Two hundred vacuum chambers a year need a front frame that joins four 6 mm walls of 304 stainless steel, 250 × 190 mm inside, and gives the door's rubber ring a flat face to seal on. Measured from the middle of that face, the ring has a 5.7 mm cord on a centre line of 270 × 210 mm with 20 mm corners; two M8×1 door switches with 13 mm nuts sit 140 mm to the right, 110 mm up and 110 mm down, and are set by their threads; a hinge lug joins 148 mm to the left and a catch lug 118 mm below, both with their front faces 8 mm behind the seal face. The frame passes through a panel opening of 300 × 240 mm, takes 5.7 kN from the door under vacuum, and meets oxygen plasma inside.

The frame has to seal, carry the door's load and hold two switches true to the door. I cut it by laser from 304 plate, which welds to the walls and needs no paint. The plate starts thicker than 14 mm, because welding distorts it: the seal face and the switch threads are cut afterwards.

The frame is 23 mm wide all round, so the ring runs 10 mm outside the opening and 13 mm inside the outer edge. The load is 5,700 / 926 = 6.2 N per millimetre of ring, 7 mm from the middle of the wall. That bends the frame with only 6 × 6.2 × 7 / 14² = 1.3 MPa. The 14 mm thickness serves the lugs instead: it reaches 6 mm behind their front faces, which gives the welds a seat.

The switch threads lie outside the ring, in air. Their centres are 9 mm beyond the walls, so the nuts can turn.

The model, in FreeCAD:

```python
"""Chamber flange."""

import FreeCAD as App
import Part
from FreeCAD import Vector

ROOM_W = 250
ROOM_H = 190
FLANGE_W, FLANGE_H, FLANGE_T, FLANGE_R, FLANGE_CORNER = 296, 236, 14, 5, 3.5
SWITCH_AT = (140, 110)
SWITCH_THREAD = 8
INTERLOCK_AT = (140, -110)


def rod(d, start, end, at=(0, 0)):
    return Part.makeCylinder(d / 2, end - start, Vector(at[0], at[1], start))


def slab(w, h, start, end, r):
    box = Part.makeBox(w, h, end - start, Vector(-w / 2, -h / 2, start))
    upright = [e for e in box.Edges if e.BoundBox.ZLength > (end - start) / 2]
    return box.makeFillet(r, upright)


flange = slab(FLANGE_W, FLANGE_H, -FLANGE_T, 0, FLANGE_R)
flange = flange.cut(slab(ROOM_W, ROOM_H, -FLANGE_T, 0, FLANGE_CORNER))
for at in (SWITCH_AT, INTERLOCK_AT):
    flange = flange.cut(rod(SWITCH_THREAD, -FLANGE_T, 0, at))

result = flange
Part.show(result)
```
